A pool robot's brush rollers turn at 41 rpm under water, and each end needs a bearing that runs wet, without grease, among fine grit. The journal tapers from 26.0 to 25.7 mm over 12 mm; the housing is a plastic boss 8.7 mm deep, its hole 31.0 mm wide on the inner face and 30.7 mm on the outer, reached from the inner side only. The roller's own flange turns 2 mm from the boss's inner face, and on the rear roller a gear turns 2.2 mm from the outer one. A jammed track loads the bearing with up to 250 N. It must stay put with no separate fastener, and 120,000 are needed a year.

Acetal runs in water without grease and hardly swells, so the play stays nearly as moulded. Over 26 × 12 mm of bearing area, 250 N is 0.8 MPa, which is light at 41 rpm.

The bush holds itself. A 37 mm flange stops it on the inner face, and a bead 0.4 mm proud catches behind the outer one. To pass the hole, the bead must lose 2π × 0.4 = 2.5 mm of its girth. A slit along the whole bush, 3.4 mm wide at its narrow end, gives that much. Once the journal is inside, the slit can close by only about 1 mm, so the bush can't come out. The slit also lets water in.

The bore tapers with the journal, which keeps about 0.3 mm of play along the whole length. It is injection moulded and parted at the flange. The core, with the blade for the slit, pulls out at that end. The bead stands 0.45 mm out from the neck beside it, and its face is too steep to slip out of a solid cavity, so two slides must form the outside.

The part in CadQuery (millimetres):

```python
"""Roller bush."""

import math
import cadquery as cq

WALL_DRAFT = 1
JOURNAL_D = 26
BUSH_D, BUSH_FLANGE_D, BUSH_FLANGE, BUSH_END_X, WET_PLAY = 31, 37, 1.5, 166, 0.3
BUSH_SEAT_X, BUSH_BEAD, BUSH_SLIT = 164.2, 0.4, 3.4
SUPPORT_X = 155.5


def slope(degrees):
    return math.tan(math.radians(degrees))


def bush_slit():
    length, width = BUSH_FLANGE_D, BUSH_SLIT + 0.4
    height = BUSH_END_X - SUPPORT_X + BUSH_FLANGE
    lean = height * slope(WALL_DRAFT)
    return (
        cq.Workplane("XY", origin=(-length / 2, 0, -BUSH_FLANGE))
        .rect(length, width)
        .workplane(offset=height)
        .rect(length - 2 * lean, width - 2 * lean)
        .loft(ruled=True)
    )


def make_bush():
    """A clip bearing: the slit closes to let the bead through the seat, and the journal then keeps it open."""
    bore, r = JOURNAL_D / 2 + WET_PLAY / 2, BUSH_D / 2 - 0.05
    seat, end = BUSH_SEAT_X + 0.2 - SUPPORT_X, BUSH_END_X - SUPPORT_X
    neck = r - seat * slope(WALL_DRAFT)
    bead = neck + 0.05 + BUSH_BEAD
    profile = [
        (bore + 0.5, -BUSH_FLANGE),
        (BUSH_FLANGE_D / 2, -BUSH_FLANGE),
        (BUSH_FLANGE_D / 2, 0),
        (r, 0),
        (neck, seat),
        (bead, seat + 0.1),
        (bead, seat + 0.5),
        (neck - 0.3, end),
        (bore - 0.12, end),
        (bore, 0.5 - BUSH_FLANGE),
    ]
    return (
        cq.Workplane("XZ")
        .polyline(profile)
        .close()
        .revolve(360, (0, 0, 0), (0, 1, 0))
        .cut(bush_slit())
    )


result = make_bush()
```
